Needed 30,000 times a year, this is the single blade of a one-hand folding knife for food, cord and kindling, with at least 80 mm of edge that must stand juice and rain and a 150 N cut at its middle. Shut, with the pivot as origin, x to the butt and y to the back, it turns on a 4.97 mm barrel between 0.5 mm washers in a 4 mm gap, swings 175° clockwise between contacts with one 3 mm pin at (−3, 10.7), takes a 1.8 mm spring hook 5.6 mm from the pivot at 29° and a 1.6 mm detent ball at (7.9, −1.5), and keeps its point inside a hollow belly arc of 166 mm radius from (−1.5, −11.2) to (106.5, −18.9). The handle's back is at y = 13.8 near the pivot, where a forefinger must start the swing, and when the blade is open a lock leaf with its end at x = 5 enters 1 mm behind the tang, bearing more than 6 mm from the pivot's centre line.

Stainless 420 at 54 HRC resists juice and can be resharpened on a plain stone. At 2.9 mm thick the blade leaves 0.1 mm of play between the washers.

The edge is three blended arcs, 89 mm long. Bevels 12.5 mm wide thin the blade to 0.5 mm, and honing at 20° a side makes it sharp. The tip lies 1.7 mm inside the belly.

The tang is round at 9.3 mm radius, so it passes the pin, whose near side is 9.6 mm from the pivot. A shoulder meets the pin when open, and the front of the flipper does when shut. The flipper stands 5.7 mm above the back for the forefinger. The tang's end is a 7° ramp, which takes up wear as the leaf wedges in.

The bore is 5 mm, for 0.03 mm of play. The hook's hole is 1.9 mm and the detent's 1.1 mm, both drilled before hardening. A 25 mm nail groove serves the other hand.

The model, in CadQuery:

```python
"""Blade."""

import math
import cadquery as cq

BLADE_T = 2.9
LINER_T = 1.2
GAP = 4
PIVOT_D = 5
PIN, SWING = cq.Vector(-3, 10.7), 175
PIN_D = 3
SPINE_MID, PEAK, POINT_MID = (25, -18.1), (43.4, -21.2), (70, -17.2)
TIP, TIP_HEADING = (105, -16.4), 125
EDGE_ARCS = [(35, 41), (150, 9), (920, 2.5)]  # radius and angle of the edge's arcs
SHOULDER_SLANT, SHOULDER_L, SHOULDER_R = 12, 2.4, 0.6
FLIPPER_SLANT, FLIPPER_L, FLIPPER_REAR = 16, 7.3, (6.5, 17)
TANG_R, CHOIL_R, CHOIL_DROP = 9.3, 3, 12.5
BEVEL_W, EDGE_T, HONE_ANGLE, HONE_PAST = 12.5, 0.5, 20, 0.02  # each side is honed past the middle, to a sharp edge
SWEDGE_W, SWEDGE_ANGLE = 1.8, 30
GROOVE, GROOVE_ANGLE, GROOVE_L, GROOVE_W = (27, -14.9), -9.6, 25, 2.3
GROOVE_DEPTH, GROOVE_R = 0.7, 0.6  # the nail groove is milled, with a flat floor and round corners
LEAF_END = 5
LEAF_ROOT = 59
LOCK_DEPTH, RAMP_ANGLE = 1, 7  # how far the leaf enters behind the tang, and the ramp that it wedges on
BALL = (7.9, -1.5)
BALL_D = 1.6
DETENT_D = 1.1
CRANK_R, CRANK_ANGLE, CRANK_HOLE_D = 5.6, 29, 1.9  # closed, the crank stands 20 degrees past dead centre


def polar(r, angle):
    return cq.Vector(r * cos(angle), r * sin(angle))


def cos(angle):
    return math.cos(math.radians(angle))


def sin(angle):
    return math.sin(math.radians(angle))


def tan(angle):
    return math.tan(math.radians(angle))


CRANK = polar(CRANK_R, CRANK_ANGLE)
BEVEL_ANGLE = math.degrees(math.atan((BLADE_T - EDGE_T) / 2 / BEVEL_W))
SIDE_GAP = (GAP - BLADE_T) / 2
BALL_SINK = (BALL_D - math.sqrt(BALL_D**2 - DETENT_D**2)) / 2
LEAF_REST = math.degrees((SIDE_GAP + LINER_T - BALL_D + BALL_SINK) / (LEAF_ROOT - BALL[0]))  # closed, with the ball in its hole
LOCK_ANGLE = math.degrees((SIDE_GAP + LOCK_DEPTH) / (LEAF_ROOT - LEAF_END)) - LEAF_REST  # from there, locked
LOCK_X = LEAF_ROOT - (LEAF_ROOT - LEAF_END) * cos(LOCK_ANGLE) + (LINER_T / 2 + (LEAF_ROOT - LEAF_END) * tan(LEAF_REST)) * sin(LOCK_ANGLE)  # where the toe meets the ramp
RAMP_TOP = LOCK_X + (BLADE_T - LOCK_DEPTH) * tan(RAMP_ANGLE)


def cutting_edge():
    """From the tip to the plunge line."""
    arcs = []
    at, heading = cq.Vector(*TIP), TIP_HEADING
    for radius, angle in EDGE_ARCS:
        centre = at + polar(radius, heading + 90)
        middle = centre + polar(radius, heading - 90 + angle / 2)
        end = centre + polar(radius, heading - 90 + angle)
        arcs.append(cq.Edge.makeThreePointArc(at, middle, end))
        at, heading = end, heading + angle
    return arcs


def clip_point():
    return [cq.Edge.makeThreePointArc(cq.Vector(*PEAK), cq.Vector(*POINT_MID), cq.Vector(*TIP))]


def run_out(line, before, after=0):
    """A line drawn on along its end tangents."""
    start, end = line[0].startPoint(), line[-1].endPoint()
    longer = [cq.Edge.makeLine(start - line[0].tangentAt(0) * before, start), *line]
    if after:
        longer.append(cq.Edge.makeLine(end, end + line[-1].tangentAt(1) * after))
    return longer


BEVELS = [(run_out(cutting_edge(), 2), EDGE_T / 2, BEVEL_ANGLE, BEVEL_W + 1),
          (run_out(cutting_edge(), 2), -HONE_PAST, HONE_ANGLE, 2),
          (run_out(clip_point(), 8, 2), BLADE_T / 2 - SWEDGE_W * tan(SWEDGE_ANGLE), SWEDGE_ANGLE, SWEDGE_W + 1)]


def stop_points():
    """Open, the shoulder of the spine lies on the stop pin; closed, the flipper's front flank does."""
    open_pin = polar(PIN.x, SWING) + polar(PIN.y, SWING + 90)
    return open_pin + polar(PIN_D / 2, -SHOULDER_SLANT), PIN + polar(PIN_D / 2, -FLIPPER_SLANT)


def tang_corner(point, slant, side):
    """Where the slanted line through a point meets the round of the tang, above (1) or below (-1)."""
    distance = point.dot(polar(1, -slant))
    return polar(distance, -slant) + polar(side * math.sqrt(TANG_R**2 - distance**2), 90 - slant)


def tang_arc(start, end):
    return cq.Edge.makeThreePointArc(start, (start + end).normalized() * TANG_R, end)


def blade_outline():
    shoulder, flank = stop_points()
    up_shoulder, up_flank = polar(1, 90 - SHOULDER_SLANT), polar(1, 90 - FLIPPER_SLANT)
    heel, edge = shoulder - up_shoulder * SHOULDER_L, cutting_edge()
    peak, rear = cq.Vector(*PEAK), cq.Vector(*FLIPPER_REAR)
    flipper_front = flank + up_flank * FLIPPER_L
    flipper = cq.Edge.makeTangentArc(flipper_front, up_flank, rear)
    choil = rear + flipper.tangentAt(1) * CHOIL_DROP
    flank_corner = tang_corner(flank, FLIPPER_SLANT, 1)
    shoulder_corner = tang_corner(shoulder, SHOULDER_SLANT, -1)
    lock_half_angle = math.degrees(math.acos(RAMP_TOP / TANG_R))
    lock_top, lock_bottom = polar(TANG_R, SWING - lock_half_angle), polar(TANG_R, SWING + lock_half_angle)
    wire = cq.Wire.assembleEdges([
        cq.Edge.makeThreePointArc(heel, cq.Vector(*SPINE_MID), peak),
        *clip_point(),
        *edge,
        cq.Edge.makeLine(edge[-1].endPoint(), choil),
        cq.Edge.makeLine(choil, rear),
        flipper,
        cq.Edge.makeLine(flipper_front, flank_corner),
        tang_arc(flank_corner, lock_top),
        cq.Edge.makeLine(lock_top, lock_bottom),
        tang_arc(lock_bottom, shoulder_corner),
        cq.Edge.makeLine(shoulder_corner, heel),
    ])
    outline = cq.Sketch().face(wire)
    for corner, radius in ((shoulder_corner, PIN_D / 2), (flank_corner, PIN_D / 2), (peak, PIN_D / 2),
                           (choil, CHOIL_R), (heel, SHOULDER_R)):
        outline = outline.reset().vertices(cq.selectors.NearestToPointSelector(corner.toTuple())).fillet(radius)
    return outline.reset()


def nail_groove():
    return (
        cq.Workplane("XY")
        .box(GROOVE_L, GROOVE_W, GROOVE_DEPTH, centered=(True, True, False))
        .edges("|Z")
        .fillet(GROOVE_R)
        .rotate((0, 0, 0), (0, 0, 1), GROOVE_ANGLE)
        .translate((*GROOVE, BLADE_T / 2 - GROOVE_DEPTH))
    )


blade = cq.Workplane("XY").placeSketch(blade_outline()).extrude(BLADE_T / 2)
for line, height, angle, width in BEVELS:
    heading = line[0].tangentAt(0)
    section = cq.Plane(origin=line[0].startPoint(), xDir=cq.Vector(0, 0, 1).cross(heading), normal=heading)
    bevel = (
        cq.Workplane(section)
        .polyline([(-1, height - tan(angle)), (width, height + width * tan(angle)), (width, BLADE_T), (-1, BLADE_T)])
        .close()
        .sweep(cq.Wire.assembleEdges(line), transition="transformed")
    )
    blade = blade.cut(bevel)
blade = blade.mirror("XY", union=True)

# lock ramp
ramp = (
    cq.Workplane("XZ")
    .polyline([(RAMP_TOP, BLADE_T / 2), (RAMP_TOP - BLADE_T * tan(RAMP_ANGLE), -BLADE_T / 2), (RAMP_TOP, -BLADE_T / 2)])
    .close()
    .extrude(TANG_R, both=True)
    .rotate((0, 0, 0), (0, 0, 1), SWING)
)
blade = blade.cut(ramp).cut(nail_groove())
for at, d in ((0, 0), PIVOT_D), (CRANK, CRANK_HOLE_D), (BALL, DETENT_D):
    blade = blade.cut(cq.Workplane("XY").pushPoints([at]).circle(d / 2).extrude(BLADE_T, both=True))

result = blade
```
